- Plain bearing for one end of a gear shaft in a servo; the same part serves both ends, so 3,000 a year.
- Datum: the shoulder round the seat's mouth. The seat is 3.8 mm in diameter and 1.7 mm deep, in aluminium; both seats are blind.
- The two shoulders face each other 11.55 mm apart. The gears between them stack to 10.8 mm and should keep 0.15 mm of end play.
- Journal: hardened, ground, 2.77 mm. At the more loaded end it is straight from 0.2 to 1.7 mm beyond the gear's end face, with a 0.2 mm root fillet.
- Load: up to 301 N at stall, a quarter of that lasting; about 230 rpm.
- One end face of the stack rubs at about 3,300 rpm, lightly loaded.
- Grease, −10 to 50 °C.

A hardened journal at 301 N needs a softer partner that tolerates high pressure at low speed. Phosphor bronze does: the straight contact is 1.35 mm long, so 301 / (2.77 × 1.35) = 80 MPa at stall and about 20 MPa in lasting work.

The flange sets the end play. Two flanges of 0.3 mm take 0.6 mm out of the 0.75 mm to spare and leave 0.15 mm. At 4.6 mm across, the flange also gives the gears a bronze face to rub on.

The body is 3.82 mm, a 0.02 mm press, and 1.6 mm long, so it stops 0.1 mm short of the blind seat's floor and the flange always seats. The bore is 2.8 mm, with a 0.2 mm chamfer at the flange to clear the journal's fillet.

Turning, reaming and parting from bar make it whole.

The part in FreeCAD (millimetres):

```python
"""Pin bush."""

import FreeCAD as App
import Part
from FreeCAD import Vector

SEAM = 0.15
EDGE = 0.2
PRESS = 0.02
CENTRE_BUSH = (2.8, 3.8, 4.6)
BUSH_L = 1.6
BUSH_FLANGE_T = 0.3


def circles_at(part, z, d):
    return [
        e for e in part.Edges
        if isinstance(e.Curve, Part.Circle)
        and abs(e.CenterOfMass.z - z) < 1e-4
        and abs(2 * e.Curve.Radius - d) < 1e-4
    ]


bore, d, flange_d = CENTRE_BUSH

flange = Part.makeCylinder(flange_d / 2, BUSH_FLANGE_T, Vector(0, 0, -BUSH_FLANGE_T))
body = Part.makeCylinder((d + PRESS) / 2, BUSH_L)
bush = flange.fuse(body).removeSplitter()
bush = bush.makeChamfer(SEAM, circles_at(bush, BUSH_L, d + PRESS))
bush = bush.cut(Part.makeCylinder(bore / 2, BUSH_L + BUSH_FLANGE_T + 2, Vector(0, 0, -BUSH_FLANGE_T - 1)))
bush = bush.makeChamfer(EDGE, circles_at(bush, -BUSH_FLANGE_T, bore))

result = bush
Part.show(result)
```
